- Job: protects a cable harness, up to 12.5 mm thick, where it passes through a cast aluminium web in a robot's shoulder. As the joint turns through 225 degrees, the harness slides along the window.
- Datum: the joint's axis and the web's front face.
- Window: a curved slot 22 mm wide on a radius of 58 mm. Its end centres are 240 degrees apart and its ends are round.
- Web: 18 mm thick along the slot's inner wall, with a machined back face there, and 21 mm along its outer wall, as cast. The front edge has a rebate 2 mm wide and 3.5 mm deep all round.
- A turning gear passes in front, so nothing may stand out of the front face. Behind the web, a round flange of 90 mm lies about the axis.
- Greased, 0 to 40 °C. Fitted from the front, without access behind.
- 600 a year.

A harness sliding on a milled aluminium edge would soon be cut. Acetal slides well with grease and is springy enough to snap in, and at 600 a year a two-part injection mould pays for this curved shape.

The wall is 2 mm thick and leaves at least 17.3 mm for the 12.5 mm harness. The front edge is rounded to 3.5 mm and the rear edge to 1.5 mm. A flange lies flush in the rebate and stops the liner from going through.

Three barbs on the inner wall, at the middle and 85 degrees to either side, catch 0.5 mm behind the web. They start 18.1 mm from the front, which leaves 0.1 mm of play on the 18 mm web. At a radius of 46.5 mm they clear the flange behind by 1.5 mm.

Openings through the front flange let the mould's steel form the barbs' undersides, so it needs no slides. The walls lean slightly for release.

CAD program (CadQuery, mm):

```python
"""J2 window liner."""

import math
import cadquery as cq

J2_WINDOW = (47, 69, -8, 232)
J2_NOSE = -60
J2_SEAT = -42
LINER_WALL, LINER_FLANGE, LINER_LEAN, LINER_BARB, LINER_BARBS = 2, (2, 3.5), 0.01, 0.5, (-85, 0, 85)


def polar(r, angle, about=(0, 0)):
    return about[0] + r * math.cos(math.radians(angle)), about[1] + r * math.sin(math.radians(angle))


def kidney(plane, r0, r1, start, end):
    """A curved slot with round ends."""
    mid, half = (r0 + r1) / 2, (r1 - r0) / 2
    return (
        plane.moveTo(*polar(r1, start))
        .threePointArc(polar(r1, (start + end) / 2), polar(r1, end))
        .threePointArc(polar(half, end + 90, polar(mid, end)), polar(r0, end))
        .threePointArc(polar(r0, (start + end) / 2), polar(r0, start))
        .threePointArc(polar(half, start + 270, polar(mid, start)), polar(r1, start))
        .close()
    )


def liner_face(high):
    """Where the face on which the harness slides lies at a height."""
    return -0.1 - LINER_WALL - LINER_LEAN * high


r0, r1, start, end = J2_WINDOW
mid, half, swing = (r0 + r1) / 2, (r1 - r0) / 2, (end - start) / 2
wide, deep = LINER_FLANGE
barb = J2_SEAT - J2_NOSE + 0.1
high = J2_SEAT - J2_NOSE + 3


def wall(r, side, arc):
    """Revolves the liner's section (distance into the metal, height) along a wall of radius r."""
    section = [
        (wide - 0.2, 0),
        (wide - 0.25, deep),
        (liner_face(deep) + LINER_WALL, deep),
        (liner_face(high) + LINER_WALL, high),
        (liner_face(high), high),
        (liner_face(0), 0),
    ]
    points = [(r + side * d, z) for d, z in section]
    profile = (
        cq.Sketch()
        .polygon(points + points[:1])
        .vertices(cq.selectors.NearestToPointSelector(points[4]))
        .fillet(1.5)
        .reset()
        .vertices(cq.selectors.NearestToPointSelector(points[5]))
        .fillet(deep)
        .reset()
    )
    return cq.Workplane("XZ").placeSketch(profile).revolve(arc, (0, 0), (0, 1))


# The window's middle lies on +x
inner = wall(r0, -1, 2 * swing).rotate((0, 0, 0), (0, 0, 1), -swing)
outer = wall(r1, 1, 2 * swing).rotate((0, 0, 0), (0, 0, 1), -swing)
cap = wall(half, 1, 180)
left = cap.rotate((0, 0, 0), (0, 0, 1), swing).translate((*polar(mid, swing), 0))
right = cap.rotate((0, 0, 0), (0, 0, 1), 180 - swing).translate((*polar(mid, -swing), 0))
part = inner.union(left).union(outer).union(right)

hook = (
    cq.Workplane("XZ")
    .polyline([(r0 + 0.6, barb), (r0 - LINER_BARB, barb), (r0 - LINER_BARB, barb + 0.4), (r0 + 0.6, high)])
    .close()
    .revolve(14, (0, 0), (0, 1))
)
for angle in LINER_BARBS:
    part = part.union(hook.rotate((0, 0, 0), (0, 0, 1), angle - 7))

# The steel that forms the barbs' undersides, through the flange
lean = 0.2
foot = kidney(cq.Workplane("XY"), r0 - 3.5 - lean, r0 + 0.35 + lean, -8, 8)
window = kidney(foot.workplane(offset=barb), r0 - 3.5, r0 + 0.35, -8, 8).loft(ruled=True)
for angle in LINER_BARBS:
    part = part.cut(window.rotate((0, 0, 0), (0, 0, 1), angle))

result = part
```
